This part joins the two lenses of rimless eyeglasses over the nose and carries both nose supports. Datum: midway between the lenses, at the front of their nasal mounts and the height of the temple hinges; x is ahead, y sideways, z up.

- Lens fronts: spheres of radius 125 mm, furthest ahead at y = ±13, z = 1.4 mm. Mounts are centred at y = ±13.8, z = 1.4 mm. The lenses begin at about y = ±9.
- Each mount takes two titanium pins of 0.95 mm, 3.0 mm apart along y, fixed 0.8 mm deep in this part.
- Nose supports: titanium wires of 1.1 mm that leave straight rearward at y = ±6.7, z = 1.5 mm.
- Load: 187 N mm about the vertical, from pushes on the temples, without lasting bend.
- An optician must be able to adjust it cold.
- Worn on the face, in sweat; black.
- 30,000 a year.

The pins and wires are titanium and have to be fixed in very little metal, so I weld them and make this part of titanium too. Grade 2 is ductile enough for cold adjustment. At 30,000 a year it is die forged from wire, then milled and drilled, and lacquered black after welding.

The bar is 2.0 mm deep from front to back, which the dies can fill, and its crowned sides give draft. In the middle it is 2.1 mm high: 187 N mm over at least 0.82 mm³ gives less than 230 MPa, below a yield of 275 MPa. The underside arches up by about 1.2 mm over the nose.

Each foot is milled to the lens's 125 mm radius, so it lies on the front without rocking. That leaves about 1.65 mm of metal, enough for pin holes 0.8 mm deep. Beyond the pins the feet taper to a small end. Two 1.1 mm sockets, about 1.0 mm deep, locate the wires for welding.

CAD program (CadQuery, mm):

```python
"""Bridge."""

from itertools import pairwise
from math import copysign, cos, dist, pi, radians, sin, sqrt
import cadquery as cq

LENS_R, LENS_T = 125, 2.2  # without power
APEX_Y = 13
NASAL_Y, NASAL_Z = 13.8, 1.4
TUBE_PITCH = 3
PRONG_D = 0.95
PRONG_ROOT = 0.8
BRIDGE_SEAT = 16
SEAT_R = 1.5
HINGE_H = 4
WEB = 2
BRIDGE_ROWS = [  # from the middle to the left foot
    (1.5, 0, 2.3, 90, WEB, 2.1, 3), (1.35, 3, 2.15, 96, WEB, 2.3, 3), (0.95, 6.5, 1.65, 97, WEB, 3, 3),
    (0.7, 9.5, 1.5, 93, WEB, 2.9, 3.5), (0.65, NASAL_Y, NASAL_Z, 90, WEB, 2.5, 3.5), (0.55, 16.2, NASAL_Z, 90, WEB, 2.2, 3),
    (0.4, 17.3, NASAL_Z, 90, 1, 1.2, 2.5)]
WIRE_D = 1.1
ARM_ROOT = cq.Vector(0.9, 6.7, 1.5)
ARM_RUN = 3.3
SIDES = (1, -1)


def on_lens(y, z):
    """The plane on a lens front at y, z. Its z axis points out of the lens and is level."""
    centre = cq.Vector(-LENS_R, copysign(APEX_Y, y), NASAL_Z)
    dy, dz = y - centre.y, z - centre.z
    out = cq.Vector(sqrt(LENS_R**2 - dy**2 - dz**2), dy, dz)
    return cq.Plane(centre + out, xDir=(-dy, out.x, 0), normal=(out.x, dy, 0))


def even(rows, count):
    """Rows at even steps, on curves that pass through the given ones and never overshoot them."""
    steps = [dist((*a[:3], a[4] / 2, a[5] / 2), (*b[:3], b[4] / 2, b[5] / 2)) for a, b in pairwise(rows)]
    rates = [[(v - u) / h for u, v in zip(a, b)] for (a, b), h in zip(pairwise(rows), steps)]
    slopes = [rates[0], *([2 * p * q / (p + q) if p * q > 0 else 0 for p, q in zip(a, b)] for a, b in pairwise(rates)), rates[-1]]
    for i in range(count + 1):
        s, k = i * sum(steps) / count, 0
        while k < len(steps) - 1 and s > steps[k]:
            s, k = s - steps[k], k + 1
        t, h = s / steps[k], steps[k]
        yield [a + (b - a) * t * t * (3 - 2 * t) + h * t * (1 - t) * (p * (1 - t) - q * t)
               for a, b, p, q in zip(rows[k], rows[k + 1], slopes[k], slopes[k + 1])]


def bar(rows, count=40):
    """A smooth bar through rows. Its crowned sides give draft above and below the widest line."""
    rays = [(sin(k * pi / 12), cos(k * pi / 12)) for k in range(24)]
    sections = []
    for x, y, z, heading, width, height, full in even(rows, count):
        c, s = cos(radians(heading)), sin(radians(heading))
        reach = [(abs(u) ** full + abs(v) ** full) ** (-1 / full) / 2 for u, v in rays]
        points = [(u * r * width, v * r * height) for (u, v), r in zip(rays, reach)]
        sections.append(
            cq.Workplane(cq.Plane((x, y, z), xDir=(-s, c, 0), normal=(c, s, 0)))
            .spline(points, periodic=True, parameters=list(range(25)), makeWire=True)
            .val()
        )
    return cq.Workplane(obj=cq.Solid.makeLoft(sections))


def seat(length):
    """The room that the lens takes under a foot, and the holes for the foot's prongs."""
    edge_z = sqrt(LENS_R**2 - (length / 2) ** 2) - LENS_R
    room = (
        cq.Workplane("XZ")
        .moveTo(-length / 2, -2 * LENS_T)
        .lineTo(length / 2, -2 * LENS_T)
        .lineTo(length / 2, edge_z)
        .threePointArc((0, 0), (-length / 2, edge_z))
        .close()
        .extrude(HINGE_H / 2, both=True)
        .edges("|Y").edges(">Z")
        .fillet(SEAT_R)
    )
    prong = (
        cq.Workplane("XZ")
        .polyline([(0, -PRONG_ROOT), (PRONG_D / 2, -PRONG_ROOT), (PRONG_D / 2, PRONG_ROOT),
                   (0, PRONG_ROOT + 0.3 * PRONG_D)])
        .close()
        .revolve(360, (0, 0, 0), (0, 1, 0))
    )
    for k in SIDES:
        room = room.union(prong.translate((k * TUBE_PITCH / 2, 0, 0)))
    return room


def bridge_blank():
    right = [(x, -y, z, 180 - heading, *size) for x, y, z, heading, *size in BRIDGE_ROWS[:0:-1]]
    return bar(right + BRIDGE_ROWS)


room = seat(BRIDGE_SEAT)
bridge = bridge_blank()
for side in SIDES:
    mount = cq.Location(on_lens(side * NASAL_Y, NASAL_Z))
    bridge = bridge.cut(cq.Workplane(obj=room.val().moved(mount)))

arm_holes = (
    cq.Workplane("YZ", origin=(ARM_ROOT.x, 0, 0))
    .pushPoints([(side * ARM_ROOT.y, ARM_ROOT.z) for side in SIDES])
    .circle(WIRE_D / 2)
    .extrude(-ARM_RUN)
)

result = bridge.cut(arm_holes)
```
